Design the eye by which a 6.5 t seabed sled hangs from one of its slings. It is welded on top of a horizontal pipe, 215.9 mm in diameter, and stands in a plane square to the pipe's axis. It takes a bow shackle with a 32 mm pin and a 47 mm jaw; the shackle's own ears reach 33 mm from the pin's centre and must swing clear of the pipe. Two rings, each 9.5 mm thick and 85 mm across, will be welded on around the hole to fill the jaw. The sling pulls up to 81 kN, leaning 24 degrees in the eye's plane and 7 degrees out of it. It is used at sea, wet and dry by turns. Three are needed each year.

A sling that leans out of plane bends the plate, so the eye should be low and broad at its foot. The hole's centre is 185 mm over the pipe's axis, 77 mm above its crown, which leaves 44 mm past the shackle's ears.

The plate is 19 mm S355. With the rings it fills 38 of the jaw's 47 mm. At the crown it is about 170 mm wide: the out-of-plane 10 kN on 77 mm gives 74 MPa, and the direct pull and the lean in plane add some 50 MPa.

The hole is 35 mm for the 32 mm pin. A 52 mm radius round it leaves 34.5 mm each side, or 62 MPa before the rings help. The foot wraps nearly the upper half of the pipe, which gives about 300 mm of weld on each face.

Three flat pieces suit laser cutting. They are tumbled to break the edges, and painted after welding.

CAD program (CadQuery, mm):

```python
"""Lifting eye, drawn flat: the origin is on the pipe's axis, which runs along z, and y is up."""

from math import acos, atan2, cos, hypot, sin
import cadquery as cq

T19 = 19.05
PORTAL_D = 215.9
LIFT_UP = 185
LIFT_R = 52
LIFT_HOLE = 35
LIFT_FOOT = (105, 20)

right, left = (LIFT_FOOT[0] + 15, LIFT_FOOT[1]), (-LIFT_FOOT[0] - 15, LIFT_FOOT[1])

# the flanks run tangent from the feet to the eye
drop = LIFT_FOOT[1] - LIFT_UP
start = atan2(drop, right[0]) + acos(LIFT_R / hypot(right[0], drop))
tangent_x, tangent_y = LIFT_R * cos(start), LIFT_UP + LIFT_R * sin(start)

holes = (
    cq.Workplane("XY")
    .circle(PORTAL_D / 2)
    .moveTo(0, LIFT_UP)
    .circle(LIFT_HOLE / 2)
    .extrude(T19 / 2, both=True)
)

eye = (
    cq.Workplane("XY")
    .moveTo(*right)
    .lineTo(tangent_x, tangent_y)
    .threePointArc((0, LIFT_UP + LIFT_R), (-tangent_x, tangent_y))
    .lineTo(*left)
    .close()
    .extrude(T19 / 2, both=True)
    .cut(holes)
)

result = eye
```
